The deck is the upper level of a wheeled robot's base. It ties the wheel suspension together, and the body stands above it. Datum: middle of its underside, over the wheel axis; x right, y backward, in mm.

- 16 mm posts clamp it from below and above at (±138, ±108). The upper ones are sleeves with 9.94 mm spigots, 4 long, that centre them in the deck; an M6 screw runs through each, from the body into the post below.
- Four 12 mm guide rods come from below at (±146, ±55). Their M6-threaded ends reach 2.5 above the datum.
- Springs, 15.4 inside, press up at (±146, ±29), and buffers with M6 studs at (±146, 0): together up to 300 N a side.
- Scanner at (0, -172), M3 threads on a 32 square.
- Inertial unit, 4.5 holes at (±23, 0).
- Cover supports, M4 studs, at (±112, 172).
- Cable grommets for 36 mm holes at (±50, -118).
- Wheels turn beyond x = ±162.5; cables drop behind y = 190.
- Dry indoor use; 200 a year.

Everything here meets one flat plane, so the deck is a 5 mm plate of aluminium 5052-H32, laser-cut, then bored, reamed and tapped in a jig. It is 320 mm wide, which leaves 2.5 mm to each wheel, and ends at y = 182, ahead of the cables.

The guide rods need a firm stand. Each end sits in a 12 mm seat bored 2.5 mm deep from below, with a 6.6 mm hole above it for the M6 screw. The post holes are reamed to 10 mm and chamfered on top, so that the spigots find their way in.

M8 threads over the springs take cap screws whose 13 mm heads centre the coils. The buffers screw into M6 threads between them.

The worst load is 300 N midway between two guides 110 mm apart. Counting only a 28 mm strip less the buffer's hole, that gives 300 × 110 / 4 / (22 × 25 / 6) = 90 MPa, under the alloy's yield of about 160.

The model, in CadQuery:

```python
"""Deck."""

import cadquery as cq

PLATE_T = 5
GUIDE_X = 146
GUIDE_Y = 55
GUIDE_D = 12
GUIDE_SINK = 2.5
SPRING_Y = 29
POST_X = 138
POST_Y = 108
SPIGOT_D = 10
SCANNER_Y = -172
SCANNER_PITCH = 32
DECK_WAYS = [(-50, -118), (50, -118)]
WAY_D = 36
DECK_REAR = 182
LEAD_IN = 0.5
CLEAR = {3: 3.4, 4: 4.5, 5: 5.5, 6: 6.6}
SIDES = (-1, 1)


def four(x, y):
    return [(i * x, j * y) for j in SIDES for i in SIDES]


UNIT_HOLES = {"Inertial unit": [(-23, 0), (23, 0)]}
POSTS = four(POST_X, POST_Y)
GUIDES = four(GUIDE_X, GUIDE_Y)
SPRINGS = four(GUIDE_X, SPRING_Y)
SCANNER_HOLES = [(x, SCANNER_Y + y) for x, y in four(SCANNER_PITCH / 2, SCANNER_PITCH / 2)]
COVER_HOLES = [(s * 112, 172) for s in SIDES]

DECK_TAPS = {8: SPRINGS, 6: [(s * GUIDE_X, 0) for s in SIDES], 4: COVER_HOLES + UNIT_HOLES["Inertial unit"]}


def symmetric(right):
    """The corners of a polygon from those of its right half, listed from front to back."""
    return right + [(-x, y) for x, y in reversed(right)]


half = GUIDE_X + 14
deck = (
    cq.Workplane("XY")
    .polyline(symmetric([(half - 40, -212), (half, -172), (half, DECK_REAR - 38), (half - 38, DECK_REAR)]))
    .close()
    .extrude(PLATE_T)
    .edges("|Z")
    .fillet(6)
    .faces(">Z")
    .workplane(origin=(0, 0, 0))
    .pushPoints(POSTS)
    .cskHole(SPIGOT_D, SPIGOT_D + 2 * LEAD_IN, 90)
    .pushPoints(SCANNER_HOLES)
    .hole(CLEAR[3])
    .pushPoints(DECK_WAYS)
    .hole(WAY_D)
)
for size, points in DECK_TAPS.items():
    deck = deck.pushPoints(points).hole(size)

# guide seats
deck = (
    deck.faces("<Z")
    .workplane(origin=(0, 0, 0))
    .pushPoints(GUIDES)
    .cboreHole(CLEAR[6], GUIDE_D, GUIDE_SINK)  # H7
    .faces("<Z")
    .edges("%CIRCLE")
    .filter(lambda e: e.IsClosed() and abs(e.radius() - GUIDE_D / 2) < 1e-3)
    .chamfer(LEAD_IN)
)

result = deck
```
